Front body of a small hydraulic motor, used in dust and wet; 5,000 a year. Millimetres; z runs rearward from the mounting face, angles anticlockwise seen from the rear.
- Machine: through hole for a pilot 31.5 x 5; three M6 on a 45 circle at 90, 210, 330°.
- Rotating spool, 29.98 across, z 15.5 to 54.85: loads its bore with 3.9 kN in front, 2.3 kN behind. Oil enters and leaves it at z 29 and 45, by ring grooves 4 wide, and is handed out at z 37, by eight slots 5.8 wide: four run from the front groove to z 41, and between them four from the rear groove to z 33.
- Plate at z 55, sealed by an O-ring 54 x 1.5: five 5 mm holes, radius 19.5, every 72° from 90°; two 6 mm holes, radius 22, at 126 and 270°.
- Three M8 screws, 25 kN each, radius 22, at 54, 198, 342°; 3 mm dowels, radius 23.8, at 107 and 289°.
- Shaft 17; seals 17 x 23 x 5, whose lip stands 1.7 out of the pilot, and 17 x 28 x 5.5.
- Thrust ring, 29.98 across: 3.2 kN forward at z 8.
- Peaks: 200 bar.

The spool needs a running surface and the oil needs many passages, so I choose cast iron, sand cast round a core, then turned, drilled and honed to 30 mm. That leaves 0.02 mm of play.

Five passages run in from the rear face. Slanted holes, drilled through the mouth of the bore, join them to the bore at z 37. Two more passages feed the spool's oil entries. The wall between the bore and the five passages is 2 mm.

The pressure seal goes in from the rear. Its 28 mm seat ends at a shoulder at z 8, where the 30 mm bore begins, and that shoulder takes the thrust ring's rim. The seat's inner corner has R 0.8 to ease the stress in the neck behind the pilot. An 18 mm throat separates the two seals.

The rear face carries the O-ring groove, 1.15 mm deep, with small vents to the screw holes so that supply pressure can't build up in the joint.

CAD program (build123d, mm):

```python
"""Housing. Pilot, seal seats and honed bore, with five passages to the chambers and two oil ways; z = 0 is the mounting face."""

from math import cos, radians, sin, tan
from build123d import *

BODY_D = 60
HOUSING_L = 55
BAND_Z = 45  # the housing is a tenth thinner ahead of this step
FRONT_D = 59.9
BAND_LINE = 0.25  # depth of the 60 degree vee that marks that step
SEAM_CHAMFER = 0.3
FRONT_CHAMFER = (1.1, 0.7)  # radial, axial
LEAD_IN = 0.4  # at bores, spigots and tapped mouths
DRILL_POINT = 118
PILOT_D = 31.5
PILOT_L = 5
PILOT_CHAMFER = (1, 0.6)  # radial, axial
PILOT_RELIEF = (0.3, 0.5)  # deep, wide
MOUNT_R = 22.5
MOUNT_ANGLES = (90, 210, 330)
MOUNT_THREAD = dict(d=6, pitch=1, depth=12, drill=5, drilled=14)  # 10 of full thread
DUST_SEAL = (17, 23, 5)
DUST_LIP_L = 1.7
SHAFT_SEAL = (17, 28, 5.5)
THROAT_D = 18
DUST_FLOOR_Z = DUST_SEAL[2] - DUST_LIP_L - PILOT_L
SEAL_Z, SEAL_CORNER_R = 2.2, 0.8  # the round corner eases the neck behind the pilot
SEAL_LEAD_IN = (0.2, 0.6)  # of its seat: radial, axial
SEAL_FREE = 0.3  # between seal and race
RACE_Z = SEAL_Z + SHAFT_SEAL[2] + SEAL_FREE  # a shoulder of the housing, which takes all the shaft's thrust
BORE_D = 30
BORE_RELIEF = (30.6, 1.5)  # run-out of the hone, at the race's shoulder: diameter, width
GROOVE_Z = (29, 45)  # middles of the ring grooves for ports A and B; journals of 11 and 7.5 are left outside them
WINDOW_Z = sum(GROOVE_Z) / 2
WINDOW_D = 5.8  # windows and slots have one width
WINDOW_SLANT = 50  # windows are drilled through the mouth of the bore
FEED_Z, FEED_SLANTS = (26.8, 46.2), (40, 60)  # the windows to the ring grooves keep clear of the other port's slots
ROTOR_LOBES = 4
RING_LOBES = ROTOR_LOBES + 1
ROTOR_ANGLE = 90  # where the rotor stands in its orbit, one lobe deep in a chamber
CHAMBER_ANGLES = [ROTOR_ANGLE + k * 360 / RING_LOBES for k in range(RING_LOBES)]
LOBE_ANGLES = [a + 180 / RING_LOBES for a in CHAMBER_ANGLES]
CHAMBER_WAY_R, CHAMBER_WAY_D = 19.5, 5
STACK_R = 22
WAY_ANGLES = (LOBE_ANGLES[0], LOBE_ANGLES[2])  # ports A and B
SCREW_ANGLES = (LOBE_ANGLES[1], LOBE_ANGLES[3], LOBE_ANGLES[4])
WAY_D = 6
SCREW_THREAD = dict(d=8, pitch=1.25, depth=14.5, drill=6.8, drilled=18.5)
O_GROOVE = (53.8, 57.8, 1.15)  # inside, outside, depth
VENT_W, VENT_DEPTH = 1.6, 0.4  # from each O-ring to the screw holes, and so to the drain: no joint stands at working pressure
VENT_ENDS = (STACK_R + 3, sum(O_GROOVE[:2]) / 4)
DOWEL_D = 3
DOWEL_R, DOWEL_ASIDE = 23.8, 19  # degrees beside the oil ways
DOWELS = [(DOWEL_R, WAY_ANGLES[0] - DOWEL_ASIDE), (DOWEL_R, WAY_ANGLES[1] + DOWEL_ASIDE)]
DOWEL_SEAT = dict(d=DOWEL_D - 0.005, depth=6, drill=2.8, drilled=7)  # reamed in the housing: a press light enough for cast iron


def polar(r, angle, z=None):
    x, y = r * cos(radians(angle)), r * sin(radians(angle))
    return (x, y) if z is None else (x, y, z)


def point_length(d, angle=DRILL_POINT):
    """Height of the cone that a drill leaves."""
    return d / 2 / tan(radians(angle / 2))


def half_section(points, plane=Plane.XZ):
    """The sketch of a turned shape, from (radius, z) corners."""
    with BuildSketch(plane) as section:
        Polygon(*points, align=None)
    return section.sketch


def bore(at, along, wall):
    """Cuts a round hole whose wall runs through (radius, depth) corners."""
    way = Plane(at, z_dir=along)
    through = Plane(at, x_dir=way.x_dir, z_dir=-way.y_dir)
    corners = [(0, wall[0][1]), *wall] + ([(0, wall[-1][1])] if wall[-1][0] else [])
    revolve(half_section(corners, through), Axis(at, along), mode=Mode.SUBTRACT)


def drilled(d, depth):
    return [(d / 2, 0), (d / 2, depth), (0, depth + point_length(d))]


def tapped(thread, below=0, flat=False):
    """The wall of a tapped or reamed hole with a chamfered mouth, starting that far below the face."""
    r, core, end = thread["d"] / 2, thread["drill"] / 2, thread["drilled"]
    wall = [(r + LEAD_IN / 2, 0), (r, LEAD_IN / 2), (r, thread["depth"]), (core, thread["depth"]), (core, end)]
    return [(x, below + z) for x, z in wall + ([] if flat else [(0, end + point_length(2 * core))])]


def o_ring_groove(face_z):
    """Face groove for an O-ring 54 x 1.5, vented to the three screw holes."""
    inside, outside, depth = O_GROOVE
    corners = [(inside / 2, face_z), (inside / 2, face_z - depth), (outside / 2, face_z - depth), (outside / 2, face_z)]
    revolve(half_section(corners), Axis.Z, mode=Mode.SUBTRACT)
    extrude(channels([(*[polar(r, a) for r in VENT_ENDS], VENT_W) for a in SCREW_ANGLES], face_z), -VENT_DEPTH, mode=Mode.SUBTRACT)


def channels(runs, z=0):
    """The sketch of milled channels, each from its start, end and width."""
    with BuildSketch(Plane.XY.offset(z)) as sketch:
        for start, end, width in runs:
            SlotArc(Edge.make_line(start, end), width)
    return sketch.sketch


PASSAGES = [(a, CHAMBER_WAY_R, CHAMBER_WAY_D, WINDOW_Z, WINDOW_SLANT) for a in CHAMBER_ANGLES]
PASSAGES += [(a, STACK_R, WAY_D, z, slant) for a, z, slant in zip(WAY_ANGLES, FEED_Z, FEED_SLANTS)]


def passage_depth(r, window_z, slant):
    """From the rear face to where the slanted hole meets the passage."""
    return round(HOUSING_L - window_z + (r - BORE_D / 2) / tan(radians(slant)) + 1)


def window_hole(angle, r, window_z, slant):
    """Start, direction and depth of the slanted hole from the bore to a passage."""
    along = Vector(polar(sin(radians(slant)), angle, -cos(radians(slant))))
    before = WINDOW_D / 2 / tan(radians(slant)) + 0.5
    start = Vector(polar(BORE_D / 2, angle, window_z)) - along * before
    return start, along, round(before + (r - BORE_D / 2) / sin(radians(slant)) - 0.5, 1)


HOUSING_FRONT = [
    (PILOT_D / 2 - PILOT_CHAMFER[0], -PILOT_L),
    (PILOT_D / 2, PILOT_CHAMFER[1] - PILOT_L),
    (PILOT_D / 2, 0),
    (FRONT_D / 2 - FRONT_CHAMFER[0], 0),
    (FRONT_D / 2, FRONT_CHAMFER[1]),
    (FRONT_D / 2, BAND_Z),
]
HOUSING_BAND = [(BODY_D / 2, BAND_Z), (BODY_D / 2, HOUSING_L - SEAM_CHAMFER), (BODY_D / 2 - SEAM_CHAMFER, HOUSING_L)]
HOUSING_BORE = [
    (BORE_D / 2 + LEAD_IN, HOUSING_L),
    (BORE_D / 2, HOUSING_L - LEAD_IN),
    (BORE_D / 2, RACE_Z),
    (SHAFT_SEAL[1] / 2 + SEAL_LEAD_IN[0], RACE_Z),
    (SHAFT_SEAL[1] / 2, RACE_Z - SEAL_LEAD_IN[1]),
    (SHAFT_SEAL[1] / 2, SEAL_Z),
    (THROAT_D / 2, SEAL_Z),
]
HOUSING_NOSE = [
    (THROAT_D / 2, DUST_FLOOR_Z),
    (DUST_SEAL[1] / 2, DUST_FLOOR_Z),
    (DUST_SEAL[1] / 2, 1.5 * LEAD_IN - PILOT_L),
    (DUST_SEAL[1] / 2 + 0.75 * LEAD_IN, -PILOT_L),
]


def ring_cut(inner_r, outer_r, z, width):
    """A turned groove."""
    corners = [(inner_r, z), (outer_r, z), (outer_r, z + width), (inner_r, z + width)]
    revolve(half_section(corners), Axis.Z, mode=Mode.SUBTRACT)


with BuildPart() as housing:
    with BuildSketch(Plane.XZ) as section:
        Polygon(*HOUSING_FRONT, *HOUSING_BAND, *HOUSING_BORE, *HOUSING_NOSE, align=None)
        fillet(section.vertices().sort_by_distance((SHAFT_SEAL[1] / 2, SEAL_Z, 0))[0], SEAL_CORNER_R)
    revolve(axis=Axis.Z)
    ring_cut(PILOT_D / 2 - PILOT_RELIEF[0], BODY_D, -PILOT_RELIEF[1], PILOT_RELIEF[1])
    vee_r, spread = BODY_D / 2 - BAND_LINE, tan(radians(30))
    revolve(half_section([(vee_r, BAND_Z), (vee_r + 1, BAND_Z - spread), (vee_r + 1, BAND_Z + spread)]), Axis.Z, mode=Mode.SUBTRACT)
    ring_cut(BORE_D / 2 - 1, BORE_RELIEF[0] / 2, RACE_Z, BORE_RELIEF[1])
    o_ring_groove(HOUSING_L)
    for angle in MOUNT_ANGLES:
        bore(polar(MOUNT_R, angle, 0), (0, 0, 1), tapped(MOUNT_THREAD))
    for angle in SCREW_ANGLES:
        bore(polar(STACK_R, angle, HOUSING_L), (0, 0, -1), tapped(SCREW_THREAD))
    for at in DOWELS:
        bore(polar(*at, HOUSING_L), (0, 0, -1), tapped(DOWEL_SEAT))
    for angle, r, d, window_z, slant in PASSAGES:
        bore(polar(r, angle, HOUSING_L), (0, 0, -1), drilled(d, passage_depth(r, window_z, slant)))
        start, along, depth = window_hole(angle, r, window_z, slant)
        bore(start, along, drilled(WINDOW_D, depth))

result = housing.part
```
